Thirteen steel plates that split an arc have to reach their housing as one block, evenly spaced and insulated from each other. Two side pieces hold them, one on each edge; this is that piece, at 2.4 million a year. The plates are 0.8 mm thick and 18 mm long and stand at 1.7 mm pitch. At mid-length each has a lug 6 mm long that stands out 1.05 mm. The block is only handled once, between a bench and the housing, which then encloses it. There, 1.3 mm is free between the plates' edges and the side wall, 23 mm across the stack and 18.5 mm along the plates. The arc burns a few millimetres away for some milliseconds.

Since the housing takes over once the block is in, a light press fit is enough. The cheek is a flat moulding in unfilled flame-retardant PA6, which gives a little when the lugs go in.

It measures 18 x 22.6 mm, the plates' length by the stack with a narrow margin, and is 1.1 mm thick. The lugs therefore end 0.05 mm below its back, and 0.2 mm stays free to the wall. Thirteen slots at 1.7 mm pitch are 5.92 x 0.76 mm, so each lug is gripped by 0.08 mm in length and 0.04 mm in thickness. The webs between them are 0.94 mm.

Thirteen lugs have to find their slots together, so the slots' edges on the plates' side are chamfered by 0.2 mm. All the slots run straight through, and the mould opens flat without slides.

The part in FreeCAD (millimetres):

```python
"""Chute cheek."""

import FreeCAD as App
import Part
from FreeCAD import Vector

LEAD_IN = 0.2
PLATES, PLATE_PITCH, PLATE_T, PLATE_L, LUG_L = 13, 1.7, 0.8, 18, 6
CHEEK_T = 1.1
CHEEK_W = 22.6
CORNER_R = 0.5

cheek = Part.makeBox(PLATE_L, CHEEK_W, CHEEK_T, Vector(-PLATE_L / 2, -CHEEK_W / 2, 0))
cheek = cheek.makeFillet(CORNER_R, [e for e in cheek.Edges if e.BoundBox.ZLength > CHEEK_T / 2])

slot_l, slot_w = LUG_L - 0.08, PLATE_T - 0.04
slots = []
for i in range(PLATES):
    y = (i - (PLATES - 1) / 2) * PLATE_PITCH
    slots.append(Part.makeBox(slot_l, slot_w, CHEEK_T + 2, Vector(-slot_l / 2, y - slot_w / 2, -1)))
cheek = cheek.cut(slots)

slot_edges = [
    e for e in cheek.Edges
    if e.CenterOfMass.z > CHEEK_T - 0.01
    and abs(e.CenterOfMass.x) < LUG_L / 2
    and abs(e.CenterOfMass.y) < CHEEK_W / 2 - CORNER_R
]
cheek = cheek.makeChamfer(LEAD_IN, slot_edges)  # leads the lugs in

result = cheek
Part.show(result)
```
